Design the plate between a ball launcher's core and its hopper. Balls of 40 mm lie on it, and a notched disc, 127 across, pushes them round to a hole. Datum: z = 0 where the hopper's neck rests, hole toward +y.
- Hopper: its rim has a bore of radius 68, is 2.5 thick, and has four gaps, from 5 to 30 degrees past each diagonal when locked. It locks by a 15 degree turn. From 54 to 81 degrees past each diagonal the bore is recessed to radius 69.3. Two sprung teeth in the rim, tips at radius 68, 57 degrees past two opposite diagonals, need something to click behind.
- Chassis: top face at z = 9; chute 43 across at (0, 41); screws at (±12, -50) and (±30, 41); 3.4 mm holes for locating pegs at (±5.5, -50).
- Shells round the core: bore of radius 72.5 at the top, with ledges 2 thick that reach in to radius 66, their upper face at z = -2.8. The rear shell's ledge has 3.2 mm holes for pegs at (±29, 63).
- The disc's drive hangs below: an 11 mm bush on the axis, 2 mm gear pins at x = 16, 32 and 48, case screws at (-20, 0), (40, -20) and (23, 21).
- A loose funnel above needs a seat and must not turn.
- Balls must not leave the notches sideways. Load: 3 N of balls, 0.35 N m from the drive.
- 12,000 a year, indoors.

The chassis ends at z = 9, so the ball floor lies at z = 14: 2 mm of ABS on 3 mm collars round the chute and the screws. The screw heads sit in wells 3 deep, below the surface on which the balls roll. The hole is 44 at the top and narrows to the chute's 43, so the ball meets no step.

A fence of radius 65 leaves the disc 1.5 all round. It is 35 high, well over a ball's middle at 20, so balls stay in their notches. The outside of the same wall is the spigot for the hopper, and its top edge carries the funnel, with a 4.4 mm slot against turning.

Four hooks reach over the hopper's rim. The windows under them are open behind, so an injection mould forms them without slides. Four small pegs give the sprung teeth their catch.

The bush's boss stands 3.5 above the ball floor and 1.6 below it. Underneath are also the pins' seats, the long bosses for the gear case, the pegs for chassis and rear shell and four stiffening ribs, all in the line of draw.

The model, in CadQuery:

```python
"""Deck. z = 0 is the seam: the hopper's rim lies on the flange. The fence is higher than a ball's middle, so it keeps the balls in the notches."""

from math import atan2, cos, degrees, dist, radians, sin, tan
import cadquery as cq

DRAFT = 0.6  # degrees, on ribs, bosses and inner walls
WALL = 2
RIB = 1.4
PILOT, PILOT_L, CLEAR, BOSS, WELL = 2.3, 10, 3.2, 6.5, 6.4  # for 2.9 thread-forming screws: pilot, its length, clearance, boss, room for the head
LOCKS = 4
LOCK_AT = 45
RIM_R = 68
RIM_T = 2.5
SPIGOT_R, HOOK_R, HOOK_W, HOOK_H, LOCK_PLAY = 67.5, 71.3, 12, 6, 0.3
DETENT_D = 2.6
DETENT_CATCH = 1
DETENT_AT = 56
RING_H = 4.5
DECK_H, FENCE_H, FENCE_R, COLLAR_H = 14, 35, 65, 3  # ball floor over the seam, fence round it, collar under it
PLATE_R = 72.2
PLATE_EDGE = 0.8
LEDGE_PLAY = 0.8
SHELL_PEGS, SHELL_PEG_D, SHELL_PEG_H = [(s * 29, 63) for s in (-1, 1)], 3, 3  # through the rear shell's ledge
ENTRY_Y = 41
ENTRY_D = 44
CHUTE_D = 43
FOOT_Y = 50
FOOT_X = 12
FOOT_PEG_X = 5.5
FOOT_PEG = 3.2
EAR_X = 30  # the deck's screws beside the chute
MODULE = 0.5
PINION_TEETH = 12
WHEEL_TEETH = 52
CENTRES = MODULE * (PINION_TEETH + WHEEL_TEETH) / 2
STAGES = 4  # 353:1
GEAR_W = 3
PINION_W = 5.5
GEAR_STEP = 3.7
GEAR_FIRST = 2.8
END_PLAY = 0.2
PIN_L = 14
PIN_SLIP = 2.1
PIN_GRIP = 2.3
PIN_VENT = 1.5
ROD_BOSS = 15
ROD_BOSS_H = 3.5
ROD_BUSH = 11
ROD_FLANGE_T = 1
ROD_SEAT = GEAR_FIRST - END_PLAY - ROD_FLANGE_T
CASE_DEEP = GEAR_FIRST + (STAGES - 2) * GEAR_STEP + PINION_W + GEAR_W + 1.5
GEAR_AXES = [(CENTRES * k, 0) for k in range(STAGES)]
FEED_EARS = [(-20, 0), (40, 20), (23, -21)]
KEY_W, KEY_H = 4, 5


def lean(height, angle=DRAFT):
    return abs(height) * tan(radians(angle))


def polar(r, angle):
    return r * cos(radians(angle)), r * sin(radians(angle))


def peg(places, d, z0, z1, draft=DRAFT):
    """Bosses or cored holes, d across at z0 and narrowing toward z1."""
    cone = cq.Solid.makeCone(
        d / 2, d / 2 - lean(z1 - z0, draft), abs(z1 - z0),
        cq.Vector(0, 0, z0), cq.Vector(0, 0, 1 if z1 > z0 else -1),
    )
    return cq.Workplane("XY").pushPoints(places).eachpoint(lambda loc: cone.moved(loc))


def bore(places, d, z0, z1):
    """Pin holes and seats, without draft."""
    return cq.Workplane("XY", origin=(0, 0, min(z0, z1))).pushPoints(places).circle(d / 2).extrude(abs(z1 - z0))


def pilot(places, z0, z1, d=PILOT):
    """Deep pilot holes, from their mouths at z0."""
    return peg(places, d + 0.1, z0, z1).add(lead_in(places, d, z0, 1 if z1 > z0 else -1))


def lead_in(places, d, z, way, size=0.4):
    """Chamfers the mouths of holes at z; way is +1 where the holes run upward."""
    return peg(places, d + 2 * size, z, z + way * (size + 0.1), draft=45)


def rib(a, b, z0, z1, thick=RIB):
    root = cq.Plane(
        origin=((a[0] + b[0]) / 2, (a[1] + b[1]) / 2, z0),
        xDir=(b[0] - a[0], b[1] - a[1], 0),
        normal=(0, 0, 1 if z1 > z0 else -1),
    )
    return cq.Workplane(root).rect(dist(a, b), thick).extrude(abs(z1 - z0), taper=DRAFT)


def turned(*points):
    """Revolves a profile of (radius, z) about z."""
    return cq.Workplane("XZ").polyline(points).close().revolve(360, (0, 0, 0), (0, 1, 0))


def at_locks(part):
    """Copies of a part, one at each lock."""
    turns = [cq.Location((0, 0, 0), (0, 0, 1), LOCK_AT + k * 360 / LOCKS) for k in range(LOCKS)]
    return cq.Workplane("XY").newObject([part.val().moved(turn) for turn in turns])


def lock_hooks(foot):
    """On the spigot, four blocks that reach over the rim; foot is the face that they stand on. What the window leaves of each is the rim's stop."""
    hook = (
        cq.Workplane("XY", origin=(0, 0, foot))
        .moveTo(SPIGOT_R - 1.5, 0.5 - HOOK_W / 2)
        .rect(HOOK_R - SPIGOT_R + 1.5, HOOK_W + WALL, centered=False)
        .extrude(HOOK_H - foot, taper=DRAFT)
    )
    return at_locks(hook)


def lock_windows(outer):
    """The room for the rim under the hooks, with a ramp at its mouth; it is open behind, so that a plain mould forms it."""
    mouth, end, top = 0.5 - HOOK_W / 2, HOOK_W / 2 + LOCK_PLAY, RIM_T + LOCK_PLAY
    window = (
        cq.Workplane("YZ", origin=(SPIGOT_R - WALL, 0, 0))
        .polyline([(mouth - 0.15, -RING_H - 1), (end + 0.15, -RING_H - 1), (end, top), (mouth + 2, top), (mouth, top + 0.8)])
        .close()
        .extrude(outer - SPIGOT_R + WALL)
        .cut(peg([(0, 0)], 2 * (SPIGOT_R - 0.2), HOOK_H, -RING_H - 1))
    )
    return at_locks(window)


def gear_level(k):
    """Where the pinion of the k-th cluster gear from the output begins."""
    return GEAR_FIRST + (k - 1) * GEAR_STEP


def pin_foot(k):
    """Each pin is shut in between the case and the deck; the first ends in the output gear."""
    return gear_level(k) + PINION_W + GEAR_W + END_PLAY + PIN_GRIP - PIN_L if k else GEAR_FIRST + END_PLAY


def gear_seats(body, ears):
    """A seat for the rod's bush and for each pin, and the case's screw bosses. Drawn upside down: z runs down from the deck's underside, and y is reversed."""
    body = (
        body.union(peg([(0, 0)], ROD_BOSS, 0, ROD_SEAT))
        .union(peg([(0, 0)], ROD_BOSS, -WALL, -WALL - ROD_BOSS_H))
        .cut(peg([(0, 0)], ROD_BUSH, ROD_SEAT, -WALL - ROD_BOSS_H))
        .cut(lead_in([(0, 0)], ROD_BUSH, ROD_SEAT, -1, 0.3))
    )
    for k, at in enumerate(GEAR_AXES[1:], 1):
        body = (
            body.union(peg([at], 5.2, 0, gear_level(k) - END_PLAY))
            .cut(bore([at], PIN_SLIP, pin_foot(k) - END_PLAY, gear_level(k)))
            .cut(peg([at], PIN_VENT, gear_level(k), 0))
            .cut(lead_in([at], PIN_SLIP, gear_level(k) - END_PLAY, -1, 0.3))
        )
    return (
        body.union(peg(ears, BOSS, 0, CASE_DEEP))
        .cut(pilot(ears, CASE_DEEP, CASE_DEEP - PILOT_L))
        .cut(peg(ears, CLEAR, -WALL, CASE_DEEP - PILOT_L))
    )


DECK_SCREWS = [(s * x, y) for s in (-1, 1) for x, y in ((FOOT_X, -FOOT_Y), (EAR_X, ENTRY_Y))]

top, under, inner = DECK_H + FENCE_H, DECK_H - WALL, SPIGOT_R - WALL
deck = (
    turned((0, under), (inner - lean(DECK_H), under), (inner, -WALL), (PLATE_R - PLATE_EDGE, -WALL), (PLATE_R, PLATE_EDGE - WALL), (PLATE_R, 0),
           (SPIGOT_R, 0), (SPIGOT_R - lean(top), top), (FENCE_R + lean(FENCE_H), top), (FENCE_R, DECK_H), (0, DECK_H))
    .union(lock_hooks(0))
    .cut(lock_windows(PLATE_R + 1))
    .union(peg([polar(RIM_R + DETENT_CATCH - DETENT_D / 2, LOCK_AT + DETENT_AT + k * 360 / LOCKS) for k in range(LOCKS)], DETENT_D, 0, RIM_T + 1))
    .union(peg(SHELL_PEGS, SHELL_PEG_D, -WALL, -WALL - LEDGE_PLAY - SHELL_PEG_H, draft=3))
    .cut(rib((0, -FENCE_R + 1), (0, -RIM_R), top, top - KEY_H - 1, KEY_W + 0.4))  # for the funnel's key
    .union(peg([(0, ENTRY_Y)], CHUTE_D + 2 * WALL, under, under - COLLAR_H))
    .union(peg(DECK_SCREWS, WELL + 2 * WALL, under, under - COLLAR_H))
    .union(peg([(s * FOOT_PEG_X, -FOOT_Y) for s in (-1, 1)], FOOT_PEG + 0.05, under, under - COLLAR_H - 3))
    .cut(peg([(0, ENTRY_Y)], ENTRY_D, DECK_H, under - COLLAR_H, draft=degrees(atan2(ENTRY_D - CHUTE_D, 2 * (WALL + COLLAR_H)))))
    .cut(lead_in([(0, ENTRY_Y)], ENTRY_D - 0.2, DECK_H, -1, 1))
    .cut(peg(DECK_SCREWS, WELL, DECK_H, DECK_H - COLLAR_H))
    .cut(bore(DECK_SCREWS, CLEAR, under - COLLAR_H, DECK_H))
)
upturned = deck.translate((0, 0, -under)).rotate((0, 0, 0), (1, 0, 0), 180)
deck = gear_seats(upturned, FEED_EARS).rotate((0, 0, 0), (1, 0, 0), -180).translate((0, 0, under))
for start, angle in ((18, 150), (22.5, 180), (18, 215), (27, 315)):
    deck = deck.union(rib(polar(start, angle), polar(inner + 0.5, angle), under, under - 6))

result = deck
```
